Where a belt-driven sleeve leaves its iron housing, the bearings must be kept in and lint and enamel dust kept out. The last bearing's outer ring, 68 mm across, lies flush with the housing's face, inside a register 74 mm across and 2.5 mm deep, and four M6 threads stand round it on an 85 mm circle; through the middle runs a 48 mm spacer at 2500 rpm, round for 4 mm from that face and then cut by a flat 2 mm deep. A pulley flange 83 mm across turns 20 mm off the face, the sleeve pushes outward only with the friction of a shaft that slides in it, and the yearly need is 80.

At 2500 rpm a rubbing seal would heat and wear, so the cap seals by a narrow gap. Its bore is 48.6 mm, which leaves 0.3 mm round the spacer. The gap is closed all round for only 3 mm, because the spacer's flat begins there.

So small a gap needs good centring. A ring 73.96 mm across and 2 mm deep fits the register with 0.04 mm of play. It is bored to 68.5 mm to pass round the bearing, and it stops 0.5 mm short of the register's floor, so the cap's face and not the ring takes the seat. A recess 60 mm across and 1 mm deep keeps that face off all of the bearing but its outer ring.

The plate is 100 mm across and 8 mm thick. With 6 mm screw heads on it, 6 mm remain to the pulley, so the heads need not be sunk. All the round faces are turned from C45; four 6.6 mm holes are drilled and the cap is blackened.

The part in FreeCAD (millimetres):

```python
"""Bearing cap."""

import FreeCAD as App
import Part
from FreeCAD import Vector
import math

CAP_T = 8
CAP_CIRCLE = 85
CAP_SPIGOT = (74, 2)  # its register is bored with the bearings' seat
BEARINGS = {"625": (5, 16, 5), "6001": (12, 28, 8), "6005": (25, 47, 12), "7005": (25, 47, 12), "6006": (30, 55, 13), "6008": (40, 68, 15)}
Z = Vector(0, 0, 1)
ORIGIN = Vector(0, 0, 0)


def circle_of(d, z=0, count=4, start=45):
    turns = [math.radians(start + 360 * k / count) for k in range(count)]
    return [Vector(d / 2 * math.cos(a), d / 2 * math.sin(a), z) for a in turns]


def boss(d, length, at=ORIGIN, way=Z):
    return Part.makeCylinder(d / 2, length, at, way)


disc = boss(100, CAP_T)
rims = [e for e in disc.Edges if isinstance(e.Curve, Part.Circle)]
disc = disc.makeChamfer(0.5, rims)

spigot = boss(CAP_SPIGOT[0] - 0.04, CAP_SPIGOT[1], way=-Z)
spigot = spigot.cut(boss(BEARINGS["6008"][1] + 0.5, CAP_SPIGOT[1], way=-Z))

cap = disc.fuse(spigot).removeSplitter()
cap = cap.cut(boss(48.6, CAP_T))
cap = cap.cut(boss(60, 1))
for place in circle_of(CAP_CIRCLE):
    cap = cap.cut(boss(6.6, CAP_T, place))

result = cap.removeSplitter()
Part.show(result)
```
